Where two linear units of a gantry cross at right angles, this plate joins them; three per machine make 150 a year. The datum is the centre of the lower carriage's top, which has M6 threads at ±50 mm along its travel by ±30 mm across and two 6 mm dowel holes at ±32 mm along. In two places an 80 mm wide beam lies across the carriage. Its two slots, 42 mm apart, take M6 nuts, and a 6.2 mm hole in its 3 mm wall sits over the datum and must fix its position lengthwise. In the third place a 78 mm wide plate takes the beam's place, with M6 threads at ±21 by ±25 mm and dowel holes at ±32 mm. There an emergency stop twists the joint by about 620 N m about its normal.

Both joints must be screwed from opposite sides, so the holes are kept apart. The carriage screws sit at ±50 mm, outside the 80 mm beam, which makes the plate 124 mm long. The beam's screws come from below at ±21 by ±25 mm, in counterbores 7 mm deep that hide their heads.

A shoulder 5 mm high stands 40 mm from the centre. The beam is pushed against it and so lies square. A centre hole reamed 9 mm deep lets a 12 mm dowel stand 3 mm proud, just the thickness of the beam's wall.

In the third place, four M6 at 9 kN hold 4 × 9,000 × 0.15 × 0.0326 = 176 N m by friction. Two dowels 64 mm apart take the other 444 N m, 6.9 kN each, or 245 MPa in shear. Unhardened dowels (ISO 2338) can yield at about 200 MPa, so these two must be hardened ones (ISO 8734) of the same size.

The plate is milled from 6061-T6 flat bar, 12 mm thick beside the shoulder. Shoulder and dowel holes are cut in one set-up, since squareness depends on them.

CAD program (CadQuery, mm):

```python
"""Cross plate. The datum, the centre of the carriage's top, is at (0, 0, 100); x runs along the carriage's travel."""

import cadquery as cq

CLEAR = {3: 3.4, 4: 4.5, 5: 5.5, 6: 6.6}


def both(half, middle=0):
    return [middle - half, middle + half]


def grid(xs, ys):
    return [(x, y) for x in xs for y in ys]


SIDE = 80
HALF = SIDE / 2
CORNER_R = 2
WALL = 3
SLOT_PITCH = 42
PIN_D, PIN_IN = 6, 6  # the dowels between the units, and how far they enter
CARRIAGE_W = 78
CARRIAGE_TOP = 100
ROWS = both(30)
CROSS_STATIONS = both(50)
PIN_STATIONS = both(32)
CROSS_L, CROSS_T = 124, 12
CROSS_TOP = CARRIAGE_TOP + CROSS_T
CROSS_SHOULDER = 5  # the Y beam's back is pushed against it, square to the carriage
CROSS_HOLES = grid(CROSS_STATIONS, ROWS)
CROSS_PINS = grid(PIN_STATIONS, [0])
SPAN_PIN = [(0, 0)]  # the Y beam's dowel stands where the reaming ends
CROSS_UNDER_HOLES = grid(both(SLOT_PITCH / 2), both(25))

part = (
    cq.Workplane("XY", origin=(0, 0, CARRIAGE_TOP))
    .rect(CROSS_L, CARRIAGE_W)
    .extrude(CROSS_T + CROSS_SHOULDER)
    .edges("|Z")
    .fillet(CORNER_R)
)
part = part.cut(
    cq.Workplane("XY").box(HALF + CROSS_L / 2, CARRIAGE_W, CROSS_SHOULDER, centered=(False, True, False))
    .translate((-HALF, 0, CROSS_TOP))
)

part = (
    part.faces(">Z").workplane(origin=(0, 0, 0))
    .pushPoints(CROSS_HOLES)
    .cboreHole(CLEAR[6], 11, 6.5 + CROSS_SHOULDER)
)
part = (
    part.faces("<Z").workplane(origin=(0, 0, 0))
    .pushPoints(CROSS_UNDER_HOLES)
    .cboreHole(CLEAR[6], 11, 7)
)
part = (
    part.faces(">Z").workplane(offset=-CROSS_SHOULDER, origin=(0, 0, 0))
    .pushPoints(CROSS_PINS)
    .hole(PIN_D)
)
part = (
    part.faces(">Z").workplane(offset=-CROSS_SHOULDER, origin=(0, 0, 0))
    .pushPoints(SPAN_PIN)
    .cboreHole(PIN_D - 0.2, PIN_D, 2 * PIN_IN - WALL)
)

result = part
```
